- Job: carry one swinging plastic lever of a gripper between two cheeks of a glass-filled polyamide body.
- Measured from the outer face of the first cheek: cheek to 6.1 mm, gap to 19.1, second cheek to 25.2. Nothing may stand out at either end by more than 0.5 mm.
- First cheek's hole: 6.0 mm to a depth of 1.4, 5.9 to a depth of 5, then 4.1.
- Lever: 12.7 wide, bored 4.1, swings 10 degrees many times a minute.
- Second cheek's hole: 4.0 mm.
- Worst load: 770 N across the pin, spread over the lever.
- A robot inserts it in one straight push from the first cheek. It must not creep out or turn.
- Room air, sometimes damp. 1,800 a year.

With the cheeks bearing only at their middles, 770 N bends a 4 mm pin to about 380 MPa (2,450 N mm / 6.5 mm³). Annealed stainless would yield, so the pin is 420, turned, hardened and ground. The hard, smooth surface also suits a plastic lever that runs on it without a bush.

- The shank is 4.04 mm: pressed by 0.04 in the second cheek, free by 0.06 in the lever.
- The head is 6 mm in diameter and 5 mm long, and seats on the step in the first cheek. Its three barbs are 0.1 mm tight in the 5.9 mm hole. Their ramps lead in, and the plastic closes behind their square backs.
- The first barb sits 2.3 mm in, so the mouth only guides.
- A nose 1.2 mm long, tapered by 0.3 mm in radius, finds the far hole.
- At 25.2 mm the pin ends flush on both sides.

The part in FreeCAD (millimetres):

```python
"""Pivot pin. Stands on its head. The barbs ride in on their ramps, and the cheek's plastic closes behind their square backs."""

import FreeCAD as App
import Part
from FreeCAD import Vector

LUG_W = 25.2
EDGE_BREAK = 0.2
LEAD_IN = 0.3
PIVOT_D = 4
PIN_HEAD_D = 6
PIN_HEAD_L, PIN_LAND_L, PIN_NOSE_L = 5, 1.4, 1.2
PIN_PRESS = 0.04
BARBS, BARB_GAP, BARB_RAMP, BARB_H = 3, 0.5, 0.4, 0.2
BARB_PITCH = (PIN_HEAD_L - PIN_LAND_L - BARB_RAMP) / BARBS

head, shank = PIN_HEAD_D / 2, (PIVOT_D + PIN_PRESS) / 2

outline = [(0, 0), (head - EDGE_BREAK, 0), (head, EDGE_BREAK)]
for k in range(BARBS):
    z = PIN_LAND_L + k * BARB_PITCH
    outline += [(head, z), (head - BARB_H, z + BARB_RAMP),
                (head - BARB_H, z + BARB_GAP + BARB_RAMP), (head, z + BARB_GAP + BARB_RAMP)]
outline += [(head, PIN_HEAD_L - BARB_RAMP), (head - BARB_H, PIN_HEAD_L), (shank, PIN_HEAD_L),
            (shank, LUG_W - PIN_NOSE_L), (shank - LEAD_IN, LUG_W), (0, LUG_W), (0, 0)]

profile = Part.Face(Part.makePolygon([Vector(x, 0, z) for x, z in outline]))
pin = profile.revolve(Vector(0, 0, 0), Vector(0, 0, 1), 360)

result = pin
Part.show(result)
```
